At the far end of each motor joint in a robot's leg, the thigh runs on a ball bearing under a removable sensor cap. Design the part that joins bearing, cap and thigh.

Datum: z along the joint axis from the motor clamp's middle, +x along the thigh.

- Bearing: 37 mm outside, z = 41.5 to 45.5. It must be held from the +z side, and slide in by hand.
- Thigh: two 7 mm rods at y = ±5.25, z = 45.2, starting at x = 25, each with an M3 cross thread at x = 31 facing +z.
- Cap: a 34.95 mm spigot enters from +z, its rim rests at z = 51, and an O-ring 35 × 1 mm seals it. Three radial M2 screws at z = 48 lie at 70°, 180° and 290° from +x.
- Load: up to 390 N across the bearing and 100 N along +z when a stone knocks the foot sideways; no drive torque.
- Sand and splashing water outside; 32 a year.

With no torque to pass on, this can be a simple ring with a lug. I mill it from 6061-T6 and bore the seat and the cap's fit in one setting, so the sensor cap runs true to the bearing.

The ring is 42 mm across and 10.5 mm thick, which leaves 2.5 mm round the bearing. The 37 mm bore ends at z = 45.5 in a 35 mm shoulder that holds the bearing from outside, and the cap's spigot enters the same 35 mm bore.

A 36.6 mm recess at the mouth takes the O-ring. The gap to the spigot is (36.6 − 34.95) / 2 = 0.83 mm, so the 1 mm cord is squeezed by about 17%. The three M2 threads get 3.5 mm of wall. They come through it behind the O-ring, so their screws go in with medium threadlocker, which also keeps the water out.

The lug is 21 mm wide and takes 12 mm of each rod in reamed sockets. The M3 screws that lock them are countersunk from the outer face.

The part in CadQuery (millimetres):

```python
"""Bearing eye."""

import math
import cadquery as cq

LEAD = 0.4  # lead-in chamfer
CLEAR = {2: 2.1, 2.5: 2.9, 3: 3.4, 4: 4.5, 5: 5.5}
SINK_D, SMALL_SINK_D, SINK_UNDER = 6.7, 5.6, 0.2  # ISO 10642 M3; the two M2.5 values aren't needed for this part
SINKS = {CLEAR[3]: SINK_D, CLEAR[2.5]: SMALL_SINK_D + 2 * SINK_UNDER}
CAP_ANGLES = (70, 180, 290)
BEARING_OD = 37
BEARING_W = 4
REAR_BEARING = 41.5
SHOULDER_D = 35
REAR_SHOULDER = REAR_BEARING + BEARING_W  # the shoulder lies outside the bearing and takes the push along +z
EYE_IN = 40.5
BEARING_OUT = 51
BEARING_EYE_D = 42
SEAL_D = 36.6
SEAL_DEPTH = 1.3
CAP_SCREW_Z = 48
BLEND_R = 3.5
LUG_W, LUG_END, LUG_T, LUG_SCREW_X = 21, 37, 10.5, 31
ROD_D, ROD_Y, ROD_INSET, ROD_FROM = 7, 5.25, 5.8, 25


def half_section(profile):
    """The half section of a round piece, from (diameter, z) corners."""
    return cq.Workplane("XZ").polyline([(d / 2, z) for d, z in profile]).close()


def polar(radius, angles):
    return [(radius * math.cos(math.radians(a)), radius * math.sin(math.radians(a))) for a in angles]


def drills(holes):
    """What the drills take out, each with its 118 degree point."""
    bodies = []
    for at, along, d, depth, kind in holes:  # kind: plain, tapped, reamed or sunk; depth at full diameter
        mouth = {"sunk": SINKS.get(d), "reamed": d + 2 * LEAD}.get(kind)
        entry = [(mouth, 0), (d, (mouth - d) / 2)] if mouth else [(d, 0)]
        profile = [(0, 0), *entry, (d, depth), (0, depth + 0.3 * d)]
        body = half_section(profile).revolve(360, (0, 0, 0), (0, 1, 0))
        bodies.append(body.val().moved(cq.Plane(origin=at, normal=along).location))
    return bodies


def eye_blank(d, width, end, z, thickness):
    """A round eye with a lug or arm along +x."""
    return (
        cq.Workplane("XY", origin=(0, 0, z))
        .circle(d / 2)
        .extrude(thickness)
        .center(end / 2, 0)
        .rect(end, width)
        .extrude(thickness)
        .edges("|Z").edges("<X").fillet(BLEND_R)
        .edges("|Z").edges(">X").fillet(1)
    )


BEARING_SEAT = [(0, EYE_IN), (BEARING_OD + 2 * LEAD, EYE_IN), (BEARING_OD, EYE_IN + LEAD), (BEARING_OD, REAR_SHOULDER),
                (SHOULDER_D, REAR_SHOULDER), (SHOULDER_D, BEARING_OUT - SEAL_DEPTH), (SEAL_D, BEARING_OUT - SEAL_DEPTH),
                (SEAL_D, BEARING_OUT - 0.3), (SEAL_D + 0.6, BEARING_OUT), (0, BEARING_OUT)]  # 6706, H7
CAP_SCREW_HOLES = [((x, y, CAP_SCREW_Z), (-x, -y, 0), 2, 5, "tapped") for x, y in polar(BEARING_EYE_D / 2, CAP_ANGLES)]


def lug_holes(face):
    """Two rod sockets, and a countersunk screw hole into each from the lug's outer face."""
    inward = -math.copysign(1, face)
    return ([((LUG_SCREW_X, y, face), (0, 0, inward), CLEAR[3], ROD_INSET - 1, "sunk") for y in (-ROD_Y, ROD_Y)]
            + [((LUG_END, y, face + inward * ROD_INSET), (-1, 0, 0), ROD_D, LUG_END - ROD_FROM + 1, "reamed") for y in (-ROD_Y, ROD_Y)])


eye = (
    eye_blank(BEARING_EYE_D, LUG_W, LUG_END, EYE_IN, LUG_T)
    .faces("<Z").edges().chamfer(LEAD)
    .cut(half_section(BEARING_SEAT).revolve(360, (0, 0, 0), (0, 1, 0)))
)
for drill in drills(CAP_SCREW_HOLES + lug_holes(BEARING_OUT)):
    eye = eye.cut(cq.Workplane(obj=drill))

result = eye
```
